- Job: end stop for the waist of a robot arm. One post stands up from the fixed base, one hangs from the turning turret, and they meet at 252 mm radius.
- Socket in each casting: 36 mm bore, 44 deep, with a radial M10 thread whose axis is 32 below the mouth. From its floor an 8 mm hole runs on through the casting, for air and for a drift.
- The two socket mouths face each other 36 mm apart.
- The turret's post carries a polyurethane sleeve, 35 bore, 64 outside, 30 long, which must not slip off downwards.
- Load: 4,900 N m of drive torque, or 19.4 kN at the post. A full-speed crash brings about 1.6 kJ, of which the sleeve takes 300 J. The post may then be spoilt but must not break off.
- A spoilt post must come out with the robot assembled.
- Indoor hall, paper dust. 600 a year.

The post has to survive drive torque and give way in a crash without snapping. Mild steel S235 does that: it bends a long way before it breaks.

The shank is 35.9 mm, so a straight post slides in and out of the 36 socket by hand. One bent in a crash can bind at the mouth, and is then driven out with a drift through the 8 mm hole. A groove 11 wide and 30 across, centred 32 below the mouth, takes the point of an M10 set screw and keeps the post in.

It stands 33 mm out of the socket, which leaves 3 mm to the opposite casting. The last 3 mm is a lip of 42 that holds the 30 mm sleeve on. If 19.4 kN acts at the lip, 31.5 mm out, the shank sees 19,400 × 31.5 / 4,540 = 135 MPa, below the 215 at which bar this thick yields.

Both posts are the same piece, turned from both ends with 1 mm chamfers to lead them in. Zinc plating keeps rust from locking them in their sockets.

CAD program (CadQuery, mm):

```python
"""J1 stop post."""

import cadquery as cq

LEAD_IN = 0.5
PIN_D = 36
PIN_SEAT = 44
PIN_LIP = 3
J1_PIN_H = 33
J1_PIN_SLIP, KEEPER, KEEPER_AT, KEEPER_ROOT = 0.1, (10, 16), 32, 30

# It stands on its socket's floor; z = 0 is the socket's mouth. The lip keeps the sleeve on.
pin = (
    cq.Workplane("XY")
    .workplane(offset=-PIN_SEAT)
    .circle((PIN_D - J1_PIN_SLIP) / 2)
    .extrude(PIN_SEAT + J1_PIN_H - PIN_LIP)
    .faces("<Z")
    .chamfer(2 * LEAD_IN)
)
lip = (
    cq.Workplane("XY")
    .workplane(offset=J1_PIN_H - PIN_LIP)
    .circle(PIN_D / 2 + PIN_LIP)
    .extrude(PIN_LIP)
    .edges("%CIRCLE")
    .chamfer(2 * LEAD_IN)
)

# set screw
keeper_groove = (
    cq.Workplane("XY")
    .workplane(offset=-KEEPER_AT - KEEPER[0] / 2 - 0.5)
    .circle((PIN_D + 1) / 2)
    .circle(KEEPER_ROOT / 2)
    .extrude(KEEPER[0] + 1)
)

result = pin.union(lip).cut(keeper_groove)
```
